In a robot's wrist a servo motor stands beside a hollow gear unit and drives its centre gear. Design the gear for the motor's shaft. Lengths run from the motor's flange face.

- Shaft: 24 mm, from a shoulder at 20 to its end at 78, with an 8 mm key that stands 3 mm proud and an M10 thread in the end.
- Centre gear: 86 straight teeth, module 2, 20° pressure angle, between 58 and 78. The axes are 117 mm apart.
- Torque: 15 N·m continuous, 37.5 N·m peak, in both directions, at up to about 3,100 rpm.
- Room: a pocket 74 mm across, in oil.
- The motor is changed on site, and the gear goes in and out with it.
- 500 a year.

The distance of 117 mm and the 86 teeth leave 31 teeth for the pinion, with a tip diameter of 66 that slips into the 74 mm pocket along with the motor. At the peak the teeth push with 37.5 / 0.031 = 1,210 N. Over 20 mm of common width that bends them with about 85 MPa, which is modest for case-hardened 16MnCr5.

The toothed part runs from 56 to 79 and overlaps the centre gear at both ends. Behind it a 42 mm hub reaches back to the shaft's shoulder. The hub is thinner than the roots of the teeth, so the hob can run out over it. It leaves about 5 mm outside the keyway's corners.

The teeth must find the gaps of the centre gear each time a motor goes in. With square ends they would enter only within the backlash, a few tenths of a millimetre at most. So their front ends have a chamfer, cut before hardening: 1 mm at the tips and 0.5 mm along each flank, which gives them that much more to either side. It ends at 78, so the full 20 mm stay in mesh.

The pinion ends 1 mm beyond the shaft, so an end washer clamps the pinion and not the shaft. The teeth are 0.12 mm thinner than nominal, for backlash. After hardening I grind only the bore; the teeth stay as hobbed, which costs some noise.

The model, in CadQuery:

```python
"""A6 pinion."""

import math
import cadquery as cq

BACKLASH = 0.06

# Gear stage
module, pinion, width = 2, 31, 20
# Motor shaft
shaft, collar, reach, key = 24, 20, 78, 8


def polar(r, angle):
    return r * math.cos(math.radians(angle)), r * math.sin(math.radians(angle))


def toothed(module, teeth, z, lead=0):
    """The outline of involute teeth of 20 degrees, with a tooth on +X; lead comes off the tips, and half of it off each flank."""
    pitch = module * teeth / 2
    base, root, tip = pitch * math.cos(math.radians(20)), pitch - 1.25 * module, pitch + module - lead

    def half(r):
        rolled = math.acos(min(base / r, 1))
        return math.degrees((math.pi / 2 - BACKLASH - lead / module) / teeth + math.tan(math.radians(20)) - math.radians(20) - math.tan(rolled) + rolled)

    profile = cq.Workplane("XY", origin=(0, 0, z)).moveTo(*polar(root, -half(root)))
    for k in range(teeth):
        a = 360 * k / teeth
        if k:
            profile = profile.lineTo(*polar(root, a - half(root)))
        profile = (
            profile.lineTo(*polar(base, a - half(base)))
            .threePointArc(polar(pitch, a - half(pitch)), polar(tip, a - half(tip)))
            .lineTo(*polar(tip, a + half(tip)))
            .threePointArc(polar(pitch, a + half(pitch)), polar(base, a + half(base)))
            .lineTo(*polar(root, a + half(root)))
        )
    return profile.close().val()


# From the shaft's axis to the top of its DIN 6885 key
key_top = shaft / 2 + 3

teeth = reach - width - 2
end = reach + 1
hub = (shaft + 18) / 2
bore = shaft / 2
chamfer = 0.5

# Beyond the centre gear the teeth taper, to find its gaps when the motor goes in
gear = cq.Workplane(obj=cq.Solid.makeLoft(
    [toothed(module, pinion, z, lead) for z, lead in ((teeth, 0), (reach, 0), (end, 1))], True))

gear = gear.union(
    cq.Workplane("XZ")
    .polyline([(0, collar), (hub - chamfer, collar), (hub, collar + chamfer), (hub, teeth), (0, teeth)])
    .close()
    .revolve(360, (0, 0), (0, 1))
)

gear = gear.cut(
    cq.Workplane("XZ")
    .polyline([(0, collar), (bore + chamfer, collar), (bore, collar + chamfer),
               (bore, end - chamfer), (bore + chamfer, end), (0, end)])
    .close()
    .revolve(360, (0, 0), (0, 1))
)

gear = gear.cut(
    cq.Workplane("XY").box(key_top + 0.3, key, reach + 2, centered=(False, True, False))
)

result = gear
```
